This part lifts a supply wire against a brass bar when the terminal screw of a surge arrester is turned. Wires range from 1.5 mm² (1.4 mm thick) to stranded 35 mm² (about 8 mm).

Datum: the screw's vertical axis and the bar's underside. The wire runs along the bar.
- The bar is 9 mm wide and 2 mm thick here.
- A saddle stands on the bar on two legs, each 9 mm wide, with 8.8 mm between them along the bar. Its web is 14.7 mm above the datum.
- The M5 screw hangs through the web; its tip is 2.3 mm above the datum. A fork lug up to 2 mm thick can lie under its head, which lifts the tip to 4.3 mm.
- The housing's pocket is 12.6 mm along the wire and 14.5 mm across. Its floor is 11.5 mm below the datum.
- A plastic guard with a 1 mm foot hangs underneath on two 2 mm pegs, 3 mm either side of the axis along the wire. Their 3 mm heads must not obstruct the wire.

The screw pulls with 4.5 kN. Our presses take strip up to 2 mm. We need 80,000 a year.

The cage is a closed loop around bar and wire, folded from 2 mm strip of 22MnB5 steel, welded where its ends lap, tapped, hardened and tempered, then zinc-plated and baked.

- **Opening:** 14 mm outside fits the pocket and leaves 10 mm inside. Lowered, the cage gives 8.4 mm under the bar, enough for the 8 mm wire. It rises 8.3 mm, so even the 1.4 mm wire is gripped.
- **Thread:** one 2 mm layer would hold only 2 / 0.8 = 2.5 turns of M5. The strip's ends therefore lap over the top, and the thread runs through both layers, five turns in all. With a 2 mm lug under the head and an 8 mm wire, though, the screw reaches only 2.35 mm into the top: 2.9 turns, with just 0.3 mm in the lower layer, so a loose lap could be pulled open. A screw 2 mm longer would run into the bar when no lug is fitted. The two layers are therefore laser-welded together along both edges, flush and before tapping, so that they pull as one. Each seam is 7.6 mm long and 0.8 mm deep, which keeps it clear of the thread. Each layer hangs from one wall only, so half the pull crosses the seams; even if just the 3 mm nearest the wall took it, that would be 2,250 / (2 × 0.8 × 3) = 470 MPa, about half of what the hardened steel bears. The 2.9 turns then suffice: with only half their height counted as metal, they shear at 4,500 / (π × 4.1 × 2.35 / 2) = 300 MPa, and a class 8.8 screw bears about 480 MPa.
- **Neck:** the top is 8.2 mm long, so it rises between the saddle's legs with 0.3 mm on each side. Lower down the cage is 12 mm long, to spread the load on the wire.
- **Floor:** two countersunk holes take the guard's peg heads flush.

Floor and top both span 10 mm and bow at 4.5 kN. A thin wire loads the floor in the middle, and even with stiff corners the moment is 4,500 × 10 / 8 = 5,600 N·mm. Between and beside the peg holes 8 mm of its length are left, which in DC01 (410 MPa at most) would carry only 8 × 2² / 4 × 410 = 3,300 N·mm; case-hardening strengthens only the skin. The top would be weaker still: beside the thread each layer keeps 3.2 mm of its length, and the two would carry 2 × 3.2 × 2² / 4 × 410 = 2,600 N·mm. The strip is therefore 22MnB5, which hardens right through. It is folded soft, and after welding and tapping the cage is hardened and tempered to a yield strength of at least 900 MPa. The floor then carries 8 × 2² / 4 × 900 = 7,200 N·mm, less 5% for the countersinks: 6,800 N·mm. The top carries 5,800 N·mm, even if its weld only makes the two layers share the pull and each still bends as a separate strip. After zinc-plating the cage is baked, or hydrogen could crack steel this hard. The torque test still has to show whether the bowing that is left, in the floor and in the lapped top, is acceptable.

CAD program (FreeCAD, mm):

```python
"""Clamp cage. z = 0 is its own underside, 10.4 mm below the bar's underside when the cage is lowered; x runs along the wire."""
# 22MnB5 strip: fold soft, weld, tap, harden and temper to a yield strength of at least 900 MPa, zinc-plate, bake

import FreeCAD as App
import Part
from FreeCAD import Vector

SCREW_D = 5
SADDLE_L = 12
SADDLE_T = 1.6
BAR_T = 2
CAGE_T, CAGE_R, CAGE_L, CAGE_W, CAGE_OPEN, CAGE_LAP = 2, 1, 12, 14, 8.4, 0.05
SEAM_DEPTH, SEAM_L = 0.8, 7.6   # welds that join the top's two layers, flush with its edges
GUARD_PEGS = (-3, 3)
GUARD_PEG_D = 2
GUARD_HEAD_D = 3
CAGE_H, CAGE_NECK = CAGE_OPEN + BAR_T + 0.2, SADDLE_L - 2 * SADDLE_T - 0.6   # inside; its top runs between the saddle's legs


def block(x, y, z):
    return Part.makeBox(abs(x[1] - x[0]), abs(y[1] - y[0]), abs(z[1] - z[0]), Vector(min(x), min(y), min(z)))


def both(size):
    return -size, size


def strip(points, t, r):
    """Section of a bent strip from the corners of its middle line."""
    points = [Vector(0, y, z) for y, z in points]
    along = [(b - a).normalize() for a, b in zip(points, points[1:])]
    across = [Vector(1, 0, 0).cross(d) for d in along]
    bend = r + t / 2
    sides, starts, ends = [], [], []
    for side in both(t / 2):
        edges = []
        last = points[0] + across[0] * side
        starts.append(last)
        # the corners are square
        for i in range(1, len(points) - 1):
            corner = points[i]
            centre = corner - along[i - 1] * bend + along[i] * bend
            a = corner - along[i - 1] * bend + across[i - 1] * side
            b = corner + along[i] * bend + across[i] * side
            middle = centre + (corner - centre).normalize() * (a - centre).Length
            edges.append(Part.LineSegment(last, a).toShape())
            edges.append(Part.Arc(a, middle, b).toShape())
            last = b
        end = points[-1] + across[-1] * side
        edges.append(Part.LineSegment(last, end).toShape())
        ends.append(end)
        sides.append(edges)
    start_edge = Part.LineSegment(*starts).toShape()
    end_edge = Part.LineSegment(*ends).toShape()
    return Part.Face(Part.Wire(sides[0] + [end_edge] + sides[1][::-1] + [start_edge]))


def cage_line():
    y, z = (CAGE_W - CAGE_T) / 2, CAGE_H + 1.5 * CAGE_T
    end = CAGE_W / 2 - CAGE_T - CAGE_R - 0.1
    return [(end, z), (-y, z), (-y, CAGE_T / 2), (y, CAGE_T / 2), (y, z + CAGE_T + CAGE_LAP), (-y, z + CAGE_T + CAGE_LAP)]


def guard_pegs():
    """The wire guard's pegs, staked flush into countersinks of the cage's floor."""
    sink = (GUARD_HEAD_D - GUARD_PEG_D) / 2
    pegs = []
    for x in GUARD_PEGS:
        peg = Part.makeCylinder(GUARD_PEG_D / 2, CAGE_T - sink, Vector(x, 0, 0))
        head = Part.makeCone(GUARD_PEG_D / 2, GUARD_HEAD_D / 2, sink, Vector(x, 0, CAGE_T - sink))
        pegs.append(peg.fuse(head))
    return pegs


section = strip(cage_line(), CAGE_T, CAGE_R).translated(Vector(-CAGE_L / 2, 0, 0))
cage = section.extrude(Vector(CAGE_L, 0, 0))
for s in (-1, 1):
    cage = cage.cut(block((s * CAGE_NECK / 2, s * CAGE_L), both(CAGE_W), (CAGE_T + CAGE_OPEN, 2 * CAGE_H)))
    seam_x = (s * (CAGE_NECK / 2 - SEAM_DEPTH), s * CAGE_NECK / 2)
    cage = cage.fuse(block(seam_x, both(SEAM_L / 2), (CAGE_H + 2 * CAGE_T, CAGE_H + 2 * CAGE_T + CAGE_LAP)))
cage = cage.cut(Part.makeCylinder(SCREW_D / 2, 4 * CAGE_T, Vector(0, 0, CAGE_H)))
for peg in guard_pegs():
    cage = cage.cut(peg)

result = cage.removeSplitter()
Part.show(result)
```
